The front axle of a four-wheeled vehicle hangs on a pin at its middle, and a prop on each side, 220 mm from the pin, must keep it level under a push of up to 5 kN. Each prop fills the 51 mm between the top of the axle beam, a steel tube 120 mm wide with 4 mm walls, and the underside of a frame rail 40 mm wide with 3 mm walls and 4 mm outer corner radii, though welding may shift that gap by a millimetre. The rail has a 9 mm hole in its lower wall and a 14 mm hole above it for a screw and key; the place is wet and gritty, and 200 props are needed a year.

Pure pressure over a short height calls for a plain round slug. It is turned from S235 and first left 53 mm long, as the gap may come out at 52 mm. Its lower end is then faced to the measured gap and chamfered, with 51 mm as the nominal size. Turning makes that fitting cut easy. Zinc plating comes last, so that no bare face is left to rust.

The diameter is 38 mm, with 1 mm chamfers that leave 36 mm faces. The upper one spans the flat of the rail's underside, 32 mm between the rounded corners, so part of the push enters close to the side walls. The prop itself sees only about 5 MPa.

An M8 thread, 16 mm deep, in the upper end takes a screw from inside the rail. The lower end just bears on the beam. How the beam's 4 mm wall stands the full 5 kN is still to be tested.

The part in OpenSCAD (millimetres):

```openscad
// Axle prop.

$fn = 96;

BUMPER_Z = 378;
RAIL_H = 60;
FRAME_Z = BUMPER_Z - 2;
UNDER_Z = FRAME_Z - RAIL_H;
BEAM_H = 60;
PIVOT_Z = 235;
PITCH = 1.25;  // M8
eps = 0.01;

high = UNDER_Z - PIVOT_Z - BEAM_H / 2;


// A hole down from z = 0.
module hole(diameter, depth) {
    translate([0, 0, -depth])
        cylinder(d = diameter, h = depth + eps);
}


// Tapped hole, with the core drilled three pitches deeper.
module blind_thread(size, depth) {
    hole(size, depth);
    hole(round((size - PITCH) * 10) / 10, depth + 3 * PITCH);
}


// Revolves a profile of (diameter, z) points about z.
module turned(profile) {
    rotate_extrude()
        polygon([for (p = profile) [p[0] / 2, p[1]]]);
}


difference() {
    turned([[0, -high], [36, -high], [38, 1 - high], [38, -1], [36, 0], [0, 0]]);
    blind_thread(8, 16);
}
```
